A control box on an outdoor robot has a flat access cover, and the joint must pass IP65 after being opened many times. Design the seal, 200 a year.

Take the rear left corner of the box's roof opening as datum, x forward and y across. The opening is 141 by 216 mm with 8 mm corners. The cover is a 5 mm aluminium plate that overlaps it by 17 mm at front and rear and by 16 mm at the sides.

Six M5 screws hold it, at x = -9 and 150 and at y = 8, 108 and 208. Their nuts are pressed into the roof from below and have closed ends, so water that runs down a screw can't enter the box through them. Each screw passes through a steel washer, 10 mm across and 1 mm thick, that lies between roof and cover, so the gap is always 1 mm. The washers tend to get lost when the cover comes off. The roof is only 2 mm sheet and mustn't bulge.

The washers set the gap at 1 mm, so the seal can be soft and still never be crushed. I use closed-cell EPDM, 2 mm thick, which is squeezed by half. It takes little force, so the 2 mm roof stays flat between the screws, and it stands weather and washing.

The frame has the cover's outline, 175 × 248 mm, and the opening's inside, so the whole overlap seals. The six holes are 9.5 mm, 0.5 under the washers, and grip them when the cover is off.

At each hole 4.25 mm of rubber remains toward the opening and 3.25 toward the outside. Those are the narrowest places, and they are why the holes can't grow.

It is cut by laser in one piece, so there are no joints at the corners to leak, and 200 a year need no die.

The part in build123d (millimetres):

```python
"""Right cover gasket.

It lies on z = 0. Here y runs to the left from the opening's middle, and the brief's datum is at x = 20, y = 108.
"""

import math
from build123d import *

SIDES = {-1: "right", 1: "left"}
BOX_X = {-1: (-218, 241), 1: (-475, 155)}
SEAM = 2
HOOD_FRONT = 424
RIM = 16  # round the openings
COVER_FOAM_T = 2
COVER_WASHER_D = 10
COVER_V = 124
COVER_RIM = 20
COVER_SCREWS_W = (-100, 0, 100)
PLANES = {"X": (Plane.YZ, 1), "Y": (Plane.XZ, -1), "Z": (Plane.XY, 1)}


def outline(points):
    """A face through the corners (u, v) or (u, v, radius)."""
    corners, turns, edges = [Vector(*p[:2]) for p in points], [], []
    for k, (point, here) in enumerate(zip(points, corners)):
        if len(point) < 3 or not point[2]:
            turns.append((here, None, here))
            continue
        a, b = (corners[k - 1] - here).normalized(), (corners[(k + 1) % len(points)] - here).normalized()
        half = math.acos(a.dot(b)) / 2
        leg = point[2] / math.tan(half)
        turns.append((here + a * leg, here + (a + b).normalized() * point[2] * (1 / math.sin(half) - 1), here + b * leg))
    for (start, middle, end), following in zip(turns, turns[1:] + turns[:1]):
        if middle is not None:
            edges.append(Edge.make_three_point_arc(start, middle, end))
        if (following[0] - end).length > 1e-6:
            edges.append(Edge.make_line(end, following[0]))
    return Face(Wire(edges))


def rect(u0, u1, v0, v1, radius=0):
    return [(u0, v0, radius), (u1, v0, radius), (u1, v1, radius), (u0, v1, radius)]


def pad(across, points, start, end, mode=Mode.ADD):
    """Extrudes an outline from start to end."""
    plane, way = PLANES[across] if isinstance(across, str) else (across, 1)
    with BuildSketch(plane.offset(way * start)) as profile:
        add(outline(points))
    extrude(profile.sketch, amount=end - start, dir=plane.z_dir * way, mode=mode)


def pocket(across, points, start, end):
    pad(across, points, start, end, Mode.SUBTRACT)


def bosses(across, spots, d, start, end, mode=Mode.ADD):
    plane, way = PLANES[across]
    with BuildSketch(plane.offset(way * start)) as circles:
        with Locations(*spots):
            Circle(d / 2)
    extrude(circles.sketch, amount=end - start, dir=plane.z_dir * way, mode=mode)


def holes(across, spots, d, start, end):
    bosses(across, spots, d, start, end, Mode.SUBTRACT)


HOOD_REAR = {side: BOX_X[side][1] + SEAM for side in SIDES}
HOOD_L = {side: HOOD_FRONT - HOOD_REAR[side] for side in SIDES}


def hatch(side):
    return rect(COVER_RIM, HOOD_L[side] - COVER_RIM, RIM - COVER_V, COVER_V - RIM, 8)


def cover_screws(side):
    return [(x, w) for x in (COVER_RIM / 2 + 1, HOOD_L[side] - COVER_RIM / 2 - 1) for w in COVER_SCREWS_W]


def cover_blank(side, thick):
    pad("Z", rect(3, HOOD_L[side] - 3, -COVER_V, COVER_V, 5), 0, thick)
    holes("Z", cover_screws(side), 6, 0, thick)


side = -1

with BuildPart() as piece:
    cover_blank(side, COVER_FOAM_T)
    pocket("Z", hatch(side), 0, COVER_FOAM_T)
    holes("Z", cover_screws(side), COVER_WASHER_D - 0.5, 0, COVER_FOAM_T)  # they grip the washers

result = piece.part
```
